A 15 kg crop-spraying multicopter lands on four legs. Each hangs from the end of an arm that also carries a rotor, and these four arms are the landing's main springs.

Distances run from the craft's centre along the arm:

- Clamps, 25 mm bore and 8 mm wide, centred at 104, 158, 445 and 505 mm
- Motor above and leg below, both at 475 mm; the leg leans out, so its foot stands at 494 mm
- M3 locating screws enter from below at 104 and 445 mm
- Three 3 mm wires enter at the inner end and leave upward at 457.5 mm, through a grommet for a 12 mm hole
- Nothing inside 90 mm, where the wires turn
- Touch-down at 1 m/s, shared by four arms, without lasting bend; rotor thrust 35 N
- Outdoors, wet with spray
- 800 a year

The clamps fix the outside at 25 mm; wall and alloy are open. A 1 mm wall gives a section modulus of 435 mm³ and, from the clamp at 158 mm, a stiffness of 37 N/mm at the leg. A quarter of the craft, 3.75 kg at 1 m/s, then pushes up with 410 N. The foot is 332 mm beyond the clamp's outer face, so the stress there is 410 × 332 / 435 = 313 MPa. That would bend 6061 for good, so the tube is 7075-T6, which yields near 500 MPa.

It is sawn to 415 mm, from 96 to 511 mm, so both ends stand just clear of their clamps. All holes go through one wall only: two of 3.2 mm below for the locating screws, and one of 12 mm on top for the grommet. None lies at the highly stressed face. The inner screw hole is at the far root clamp, where the bending has died away, and the others are near the tip. The tube is drilled in a jig, then anodised.

The part in build123d (millimetres):

```python
"""Short arm."""

from build123d import *

LONG_REACH, SHORT_REACH = 700, 475  # middle to motor
TUBE_D, TUBE_WALL = 25, 1
TUBE_START, TUBE_TIP = 96, 36  # inner end from the middle, outer end beyond the motor
ROOT_CLAMPS = (104, 158)
TIP_CLAMP = 30  # to each side of the motor
CLOCK_HOLE = 3.2
GROMMET_HOLE = 12
VENT_R = 17.5
MAST_LEAD_R = 208


def arm_length(span):
    return span + TUBE_TIP - TUBE_START


def arm_holes(span, tail=False):
    """Holes through one wall: distance from the tube's inner end, top (1) or bottom (-1), diameter."""
    holes = [(ROOT_CLAMPS[0], -1, CLOCK_HOLE), (span - TIP_CLAMP, -1, CLOCK_HOLE), (span - VENT_R, 1, GROMMET_HOLE)]
    if span == LONG_REACH:
        holes.append((span, -1, GROMMET_HOLE))
    if tail:
        holes.append((MAST_LEAD_R, 1, GROMMET_HOLE))
    return [(r - TUBE_START, side, d) for r, side, d in holes]


span = SHORT_REACH
tail = False

with BuildPart() as tube:
    with BuildSketch(Plane.YZ):
        Circle(TUBE_D / 2)
        Circle(TUBE_D / 2 - TUBE_WALL, mode=Mode.SUBTRACT)
    extrude(amount=arm_length(span))
    for x, side, d in arm_holes(span, tail):
        with Locations((x, 0, side * TUBE_D / 2)):
            Cylinder(d / 2, TUBE_D, mode=Mode.SUBTRACT)

result = tube.part
```
